The middle of a model's cross beam needs a smooth outer skin, which also holds up a pod above it.

From the beam's centre, x along it, y to the bow, z up:
- The skins on both sides start at x = ±90. Their profile is 36 mm high, flat from y = -75 to 65, then a half-ellipse to y = 120.
- An aluminium block, 179 x 110 mm, fills the underside up to z = -5. A 30 x 15 mm tube runs along x through the centre. Both are in place first.
- Four M4 screws rise through the block at x = ±66, y = ±26, into the pod's support, which sits on top.
- Two dry pegs, 9.6 mm across and 5 mm long, enter the stern face at x = ±34, z = 0.
- Load: 100 N down on the pod, 439 mm aft.
- Three a year.

Block and tube are there first, so the skin has to come down over them. Its underside is therefore open, 110.8 mm wide over the block, and a slot clears the tube by 0.3 mm a side.

The pod's load must not rest on a thin roof. Four 12 mm pillars stand on the block round the M4 screws and carry the clamping straight down. Tilting over the 52 mm between the screw rows puts 100 x 465/52 = 894 N on the aft pair. That is 447 N each on 97 mm², or 4.6 MPa. A 3 mm rib through each pair of pillars ties them to the skin.

Sintered nylon suits a 2.5 mm shell with pillars inside it, and three a year justify no mould. The open ends and underside let the powder out. At 179 mm long, it keeps a 0.5 mm seam to each neighbour. Two 10 mm holes in the stern wall take the pegs.

CAD program (CadQuery, mm):

```python
"""Centre cover. The middle of the beam's skin, lowered over the centre block."""

import cadquery as cq

CLEAR = {3: 3.4, 4: 4.5, 5: 5.5, 6: 6.6}  # clearance holes, ISO 273 medium
BEAM_T, BEAM_STERN, BEAM_SHOULDER = 36, -75, 65
WING_ROOT = 90
WING_SEAM = 0.5  # between each wing and the centre cover
CENTRE_L = 2 * (WING_ROOT - WING_SEAM)
BEAM_NOSE, SKIN = 55, 2.5
RIB_T = 3
SPAR_W = 30
SPAR_H = 15
SPAR_PLAY = 0.6  # the slot's play round the tube, half of it on each side
BLOCK_W = 110
BLOCK_T = 13
BLOCK_PLAY = 0.8
LEG_SCREWS = (132, 52)
PILLAR_D = 12
DUCT_X = 34
DUCT_PEG = 10


def grid(size):
    """The four corners of a hole pattern."""
    return [(i * size[0] / 2, j * size[1] / 2) for i, j in ((-1, -1), (1, -1), (1, 1), (-1, 1))]


def beam_section(x, inset=0):
    """The beam across its span: a box with an elliptic nose."""
    half = BEAM_T / 2 - inset
    section = (
        cq.Sketch()
        .push([(BEAM_SHOULDER, 0)])
        .ellipse(BEAM_NOSE - inset, half)
        .reset()
        .push([((BEAM_SHOULDER + BEAM_STERN + inset) / 2, 0)])
        .rect(BEAM_SHOULDER - BEAM_STERN - inset, 2 * half)
        .reset()
        .clean()
    )
    return cq.Workplane("YZ", origin=(x, 0, 0)).placeSketch(section)


block_top = BLOCK_T - BEAM_T / 2
cover = beam_section(-CENTRE_L / 2).extrude(CENTRE_L)
cover = cover.cut(beam_section(-CENTRE_L / 2, SKIN).extrude(CENTRE_L))
for side in (-1, 1):  # a rib under each foot of the pod support stands on the block
    cover = cover.union(beam_section(side * LEG_SCREWS[0] / 2).extrude(RIB_T / 2, both=True))

block = cq.Workplane("XY", origin=(0, 0, block_top - BEAM_T)).box(
    CENTRE_L, BLOCK_W + BLOCK_PLAY, BEAM_T, centered=(True, True, False)
)
spar = cq.Workplane("XY").box(CENTRE_L, SPAR_W + SPAR_PLAY, SPAR_H + SPAR_PLAY)
cover = cover.cut(block).cut(spar)

legs = cq.Workplane("XY", origin=(0, 0, block_top)).pushPoints(grid(LEG_SCREWS))
cover = cover.union(legs.circle(PILLAR_D / 2).extrude(BEAM_T - BLOCK_T))  # pillars that carry the pod support
cover = cover.cut(legs.circle(CLEAR[4] / 2).extrude(BEAM_T - BLOCK_T))

pegs = cq.Workplane("XZ").pushPoints([(-DUCT_X, 0), (DUCT_X, 0)]).circle(DUCT_PEG / 2).extrude(-BEAM_STERN)
cover = cover.cut(pegs)

result = cover
```
